Where a 7 mm encoder cable with a polyurethane jacket leaves a servo motor's plastic cover, a pull or bend on it must not reach the wires inside, and water jets must stay out (IP55). The cover's wall is 1.5 mm thick and has a slot open at the rim, 6.4 mm wide there, 20.3 mm long and narrowing by 1° on each side; the cable's centre crosses the outer surface 16.5 mm from the rim and leans 16° toward the shaft. Once the cover is on, a 1.25 mm rubber gasket, squeezed to 1 mm between the rim and the motor's rear bracket, closes the slot's open end. A 4.6 mm metal ferrule is crimped on the cable's braid, with a 7 mm flange 4.2 mm inside that surface, measured along the leaning cable, and the relief must slide into the slot from the rim with the cable already fitted; 20,000 a year.

TPU fuses with a polyurethane jacket, so I mould the relief straight onto the cable and its ferrule. That leaves no gap for water along the cable.

A groove on three sides of the neck grips the cover's wall, squeezed by 0.15 mm on each face. Outside lies a plate 10 mm wide and 1.2 mm thick, inside a keeper 8.2 mm wide. Both overlap the slot's edges. Neck, plate and keeper end flush with the rim, where the gasket closes the fourth side.

A pull passes from the braid to the ferrule's flange, then to a 7.8 mm foot that cannot go through the 6.4 mm slot. Outside, a 9.4 mm sleeve rises 5 mm along the leaning cable and holds 4 mm of its jacket. Two levels of 0.8 mm slits, fore and aft, let the sleeve bend. The plate fills the front of the lower fore slit, so on that side the sleeve bends mainly at the upper one. A 0.5 mm skin stays under them to keep it tight, and a 1.4 mm rib runs up the back.

The part in CadQuery (millimetres):

```python
"""Strain relief. Moulded on the cable and its ferrule. x runs toward the shaft from the cable's centre; z = 0 lies on the cover's outer surface."""

from math import cos, radians, sin, tan
import cadquery as cq

FLANGE_L = 10
FRAME_L = 53.5
BRACKET_L = 6
GASKET_GAP = 1
FRAME_AT = FLANGE_L
BRACKET_AT = FRAME_AT + FRAME_L
GASKET_AT = BRACKET_AT + BRACKET_L
COVER_AT = GASKET_AT + GASKET_GAP
DRAFT = 1
COVER_WALL = 1.5
SLOT_W, SLOT_L = 6.4, 20.3
EXIT_AT = 87
PLATE_W, PLATE_T, PLATE_TAIL = 10, 1.2, 5
RELIEF_D, RELIEF_H, RELIEF_LEAN, RELIEF_SOCKET = 9.4, 5, 16, 4
RELIEF_SLITS, RELIEF_SLIT_W, RELIEF_SPINE, RELIEF_RIB = (1.8, 3.6), 0.8, 2.6, 1.4
KEEPER_W, KEEPER_T, RELIEF_SKIN, RELIEF_FOOT_D, RELIEF_FOOT_L = 8.2, 1.2, 0.5, 7.8, 4.2
FERRULE_BORE = 4
FERRULE_T = 0.3
RELIEF_SQUEEZE = 0.15  # on each face where the relief's groove grips the cover's wall
ENCODER_CABLE_D = 7


def exit_slot_corners(play=0.0):
    """The tapered slot's corners: across the slot, then along it from the rim."""
    wide, narrow, end = SLOT_W / 2 - play, SLOT_W / 2 - play - SLOT_L * tan(radians(DRAFT)), SLOT_L - play
    return [(wide, 0), (narrow, end), (-narrow, end), (-wide, 0)]


def relief_axis(height=0):
    """A workplane square to the leaning axis, at a height along it."""
    lean = radians(RELIEF_LEAN)
    normal = cq.Vector(sin(lean), 0, cos(lean))
    return cq.Workplane(cq.Plane(normal * height, cq.Vector(cos(lean), 0, -sin(lean)), normal))


def slab(width, bottom, top):
    """A plate from the tail to the rim."""
    return (
        cq.Workplane("XY", origin=((rim - PLATE_TAIL) / 2, 0, bottom))
        .rect(rim + PLATE_TAIL, width)
        .extrude(top - bottom)
    )


rim = EXIT_AT - COVER_AT
neck = [(rim - along, across) for across, along in exit_slot_corners(-RELIEF_SQUEEZE)]

relief = relief_axis(-2).circle(RELIEF_D / 2).extrude(RELIEF_H + 2).faces(">Z").edges().fillet(0.3)

for height in RELIEF_SLITS:  # slits fore and aft let it bend with the cable; a skin under them keeps it tight
    start = height - RELIEF_SLIT_W / 2
    skin = relief_axis(start).circle(ENCODER_CABLE_D / 2 + RELIEF_SKIN).extrude(RELIEF_SLIT_W)
    # a rib runs up its back
    rib = relief_axis(start).center(-RELIEF_D / 2, 0).rect(RELIEF_D, RELIEF_RIB).extrude(RELIEF_SLIT_W)
    slits = (
        relief_axis(start)
        .rarray(RELIEF_D / 2 + RELIEF_SPINE, 1, 2, 1)
        .rect(RELIEF_D / 2, RELIEF_D + 1)
        .extrude(RELIEF_SLIT_W)
        .cut(skin)
        .cut(rib)
    )
    relief = relief.cut(slits)

relief = relief.cut(cq.Workplane("XY", origin=(0, 0, PLATE_T / 2)).rect(30, 30).extrude(-10))
relief = relief.union(slab(PLATE_W, -RELIEF_SQUEEZE, PLATE_T))
relief = relief.union(
    cq.Workplane("XY").polyline(neck).close().extrude(-COVER_WALL).edges("|Z").edges("<X").fillet(1)
)

# keeper under the cover's wall
keeper_top = RELIEF_SQUEEZE - COVER_WALL
relief = relief.union(slab(KEEPER_W, keeper_top - KEEPER_T - RELIEF_SQUEEZE, keeper_top))

foot = (
    relief_axis(-RELIEF_FOOT_L)
    .circle(RELIEF_FOOT_D / 2)
    .extrude(RELIEF_FOOT_L)
    .cut(cq.Workplane("XY", origin=(0, 0, -COVER_WALL)).rect(30, 30).extrude(10))
)
relief = relief.union(foot)  # the ferrule's flange bears on it

relief = relief.cut(relief_axis(RELIEF_H - RELIEF_SOCKET).circle(ENCODER_CABLE_D / 2).extrude(RELIEF_H))
relief = relief.cut(relief_axis().circle(FERRULE_BORE / 2 + FERRULE_T).extrude(RELIEF_H, both=True))

result = relief
```
